A flat link pulls each finger of a prosthetic hand shut. It joins a sliding nut's 2.02 mm pin to a 2.02 mm crank pin 21.2 mm further up. The crank turns on an 8 mm radius about an axis 7 mm behind the nut pin's path, through 80° centred on its foremost point.

Pulling must be direct, up to 254 N. When a knock pushes the finger shut, the link must give 4 mm against two extension springs. They hook onto the nut's pin and onto a second 2.02 mm pin, pressed into your link about 26 mm below the first. They pull 14 N each at rest and 22 N at full give.

The link runs in 1.8 mm slots at nut and crank. A motor 12.8 mm across lies below, its axis 8 mm behind the nut pin's path. 800 a year.

The 1.8 mm slots ask for sheet, and 1.5 mm spring steel fits them. It is laser-cut, and the holes are reamed.

The nut's pin works in a slot 2.2 mm wide that lets it travel 4.2 mm. Pulling, it bears on the slot's lower end as a plain pin would. A knock drives the link down past it and stretches the springs. With a 4.6 mm body, 2.4 × 1.5 mm of steel remains beside the slot: 254 N makes 71 MPa.

A tail 2 mm wide carries the springs' lower pin in a 2 mm press-fit eye. The springs only compress the tail, with 45 N at most. In mid-stroke the crank stands 1 mm further forward than the nut's pin, so a straight tail would swing back and its eye would strike the motor. Setting the eye 1.8 mm forward would keep it clear while the link pulls, but not at full give. The tail then reaches 4.2 mm lower and leans further back, and on an open finger its eye would run over 0.1 mm into the motor. The pin's side play in the slot, 0.09 mm, swings the eye back another 0.25 mm. So the eye sits 2.6 mm forward, which leaves at least 0.3 mm.

CAD program (OpenSCAD, mm):

```openscad
// Drive link. The nut's pin pulls by one end of the slot. It pushes by two springs to the tail, which cushion a knock, and then by the other end. The origin is the nut's pin at rest; x runs up to the crank pin, and y forward

$fn = 96;

LINK_PIN_SEAT = 2;
PIN_PRESS = 0.02;
LINK_PIN_D = LINK_PIN_SEAT + PIN_PRESS;
SHEET_T = 1.5;
EYE_D = 2.07;
LINK_L = 21.2;
LINK_W = 4.6;
LINK_SLOT = 2.2;
LINK_GIVE = 4;
LINK_TAIL = [-26, 2.6];  // from the nut's pin, along the link and toward the palm, to pass the motor at full give
TAIL_W = 2;
TAIL_EYE_R = 1.9;

module slot(from, to, width) {
    hull()
        for (p = [from, to])
            translate(p) circle(d = width);
}

module flat() {
    difference() {
        // fillets of 1 mm where the tail meets the link and its eye
        offset(r = -1) offset(delta = 1) {
            slot([0, 0], [LINK_L, 0], LINK_W);
            slot([0, 0], LINK_TAIL, TAIL_W);
            translate(LINK_TAIL) circle(TAIL_EYE_R);
        }
        translate([(LINK_SLOT - LINK_PIN_D) / 2, 0])
            slot([0, 0], [LINK_GIVE, 0], LINK_SLOT);
        translate([LINK_L, 0]) circle(d = EYE_D);
        translate(LINK_TAIL) circle(d = LINK_PIN_SEAT);
    }
}

linear_extrude(SHEET_T) flat();
```
